If a carving head overruns its travel, a rubber buffer at each end of the beam must catch it. Design the buffer's mount.

Datum: the beam's middle and its front face, a steel wall 8 mm thick.

- Buffer: 30 mm in diameter, 40 mm long, with an M8 stud 10 mm long. Its free face stands 751 mm from the middle.
- The head's striker covers 5 to 50 mm in front of the beam and 15 mm above and below the buffer's axis.
- A guide rail's seat lies 30 mm above that axis.
- The opening of a pleated cover leaves 35 mm in front of the beam. An end cover closes the space 835 mm from the middle.
- Blow: 15 J, which squeezes the buffer by 10 mm, about 3 kN at the peak.
- The mount must not creep after repeated blows.
- 400 a year.

The blow, not the weight, decides how this block is held. Screws in clearance holes would creep, so a 10 mm dowel takes the shear: 3000 / 78.5 = 38 MPa. Two M8 screws only hold the block down.

It is a 40 x 50 x 34 mm piece of 6061 flat bar, sawn, drilled and anodised. From the buffer's root at 791 mm it ends at 831 mm, inside the end cover. Its height of 34 mm passes under the 35 mm opening, so the screw heads are sunk 9 mm to stay below the surface.

The buffer's thread lies 18 mm from the beam. Its 15 mm radius then clears the beam by 3 mm and still meets the striker. The screws sit 14 mm above and below the axis, at mid-length. The blow tips the block with 3000 x 18 = 54 N m over its far edge, 20 mm behind them, which is 1.35 kN a screw.

The model, in OpenSCAD:

```openscad
/*
X stop.

Origin: the middle of its foot, on the beam's front face and 811 mm from the beam's middle.
+x points to that middle and is the buffer's side, +z leads away from the beam,
and +y runs up at the beam's left end, seen from the front, and down at its right end.
*/

$fn = 96;
eps = 0.01;

PITCH = 1.25;        // M8
CLEAR = 9;           // M8
COUNTERBORE = 15;    // M8
SHEAR_DOWEL = 10;    // takes a blow off the screws beside it
BUFFER = [8, 10];    // thread, its length

size = [40, 50, 34];
screws = [[0, -14], [0, 14]];
sunk = 9;
dowel = [-10, 0];
buffer = 18;

l = size[0];
w = size[1];
h = size[2];

// Blind tapped hole from the origin along +z.
module blind_tap(d, thread) {
    core = d - PITCH;
    floor_z = thread + 3 * PITCH;
    rotate_extrude()
        polygon([
            [0, -eps],
            [d / 2, -eps],
            [d / 2, thread],
            [core / 2, thread],
            [core / 2, floor_z],
            [0, floor_z + 0.3 * core]
        ]);
}

// Counterbored through hole, its mouth on the top face.
module sunk_hole() {
    translate([0, 0, -eps])
        cylinder(d = CLEAR, h = h + 2 * eps);
    translate([0, 0, h - sunk])
        cylinder(d = COUNTERBORE, h = sunk + eps);
}

difference() {
    translate([-l / 2, -w / 2, 0])
        cube(size);

    for (p = screws)
        translate(p)
            sunk_hole();

    translate([dowel[0], dowel[1], -eps])
        cylinder(d = SHEAR_DOWEL, h = h + 2 * eps);

    translate([l / 2, 0, buffer])
        rotate([0, -90, 0])
            blind_tap(BUFFER[0], BUFFER[1] + 2);
}
```
